Twelve screw heads sit in a round pocket in the underside of a robot arm. The pocket needs a lid that a fitter can take off to reach them.
- The pocket is 111 mm across. Round its mouth runs a rebate 116 mm across and 2 mm deep.
- A post 14 mm across stands in the middle, its end level with the rebate's floor, with an M4 thread 9 mm deep.
- The lid should not stand below the arm's underside; a low screw head may.
- It carries no load beyond a knock by hand. Indoors, IP20, in plain view.
- 400 a year.

With a thread in the middle and a ledge all round, a flat disc and one screw are enough. It is laser-cut from 5052 sheet, which needs no tool, and painted because it is seen.

The disc is 115.2 mm across, which leaves 0.4 mm all round in the milled rebate for paint and the scatter of laser and mill. The 4.5 mm hole lets it shift by 0.25 mm on the M4, and even then it overlaps the ledge by more than 1.8 mm.

Sheet of 1.5 mm lies 0.5 mm inside the arm's underside, so the edge can't catch. The post supports the middle, and the unsupported span is only the ring between post and ledge.

CAD program (CadQuery, mm):

```python
"""Arm cap."""

import cadquery as cq

CLEAR = {3: 3.4, 4: 4.5, 5: 5.5, 6: 6.6, 8: 9}
CAP_D = 116
CAP_T = 1.5

result = (
    cq.Workplane("XY")
    .circle((CAP_D - 0.8) / 2)
    .circle(CLEAR[4] / 2)
    .extrude(CAP_T)
)
```
